Between the winding of a small motor and its steel stator there must be insulation along every slot; this part provides it. The driver chops up to 50 V into 0.7 mm enamelled wire, and the winding reaches 120 °C.

The slot lies between two poles 45° apart, in a stack 88 mm long. From the motor's axis, the pole flanks stand 2.5 mm either side of each pole's middle, the floor is 25.2 mm out with a corner midway between the poles, and the backs of the pole shoes are 19.4 mm out and end 6.56 mm from the pole's middle. Corners have 0.5 mm radius. The coil needs 5.25 mm of the slot's depth. At both ends a plastic insulator leaves 1.8 mm of height above the steel for this part. Make 400,000 a year.

The slot is 5.8 mm deep and the coil needs 5.25 mm, so insulation on floor and shoe may take 0.55 mm together. Polyester film of 0.25 mm uses 0.5 mm. It is tough enough for wire pulled across it, and serves at 120 °C.

The blank is cut on a steel-rule die and creased hot along five lines, to follow both shoes, both flanks and the corner in the floor. Outside radii of 0.5 mm match the steel, so the film lies flat against it.

Its lips run along the shoes to 6.4 mm from each pole's middle. That covers the steel behind the coil and stops just short of the shoe's tip, clear of the slot mouth.

The length is 91 mm. It stands 1.5 mm out of the stack at each end, so no bare steel edge shows where the end insulators begin, and 0.3 mm of their height stays free for a short stack.

The model, in CadQuery:

```python
"""Slot liner. Polyester film, creased to line the slot between the poles at 0 and 45 degrees."""

import math
import cadquery as cq

STACK_L = 88
POLES = 8
POLE_STEP = 360 / POLES
POLE_W = 5
SHOE_A = 19.4  # centre to the back of a pole shoe
YOKE_A = 25.2  # centre to the floor of a slot
SLOT_R = 0.5
LINER_T = 0.25
LINER_LIP = 6.4  # how far the liner reaches along the shoe, from the pole's middle
LINER_LAP = 1.5  # it stands out of the stack at both ends, and into the insulators
LINER_L = STACK_L + 2 * LINER_LAP


def tan(degrees):
    return math.tan(math.radians(degrees))


def polar(radius, degrees):
    return radius * math.cos(math.radians(degrees)), radius * math.sin(math.radians(degrees))


def turned(point, degrees):
    """A point of the x-y plane, turned about the shaft."""
    c, s = polar(1, degrees)
    return point[0] * c - point[1] * s, point[0] * s + point[1] * c


def slot_corners(inset=0):
    """Corners of the slot between the poles at 0 and 45 degrees: foot of the first pole, its root, the apex, and back."""
    side, shoe, yoke = POLE_W / 2 + inset, SHOE_A + inset, YOKE_A - inset
    apex = (yoke, yoke * tan(POLE_STEP / 2))
    return [(shoe, side), (yoke, side), apex, turned((yoke, -side), POLE_STEP), turned((shoe, -side), POLE_STEP)]


def liner_corners(inset):
    return [(SHOE_A + inset, LINER_LIP), *slot_corners(inset), turned((SHOE_A + inset, -LINER_LIP), POLE_STEP)]


def at_corners(corners):
    """Picks the edges that stand on the given points of the x-y plane."""
    return lambda edge: any(math.dist((edge.Center().x, edge.Center().y), p) < 0.001 for p in corners)


outer, inner = liner_corners(0), liner_corners(LINER_T)

liner = (
    cq.Workplane("XY")
    .polyline(outer + inner[::-1])
    .close()
    .extrude(LINER_L)
)
liner = liner.edges("|Z").filter(at_corners(outer[1:-1])).fillet(SLOT_R)
liner = liner.edges("|Z").filter(at_corners(inner[1:-1])).fillet(SLOT_R - LINER_T)

result = liner
```
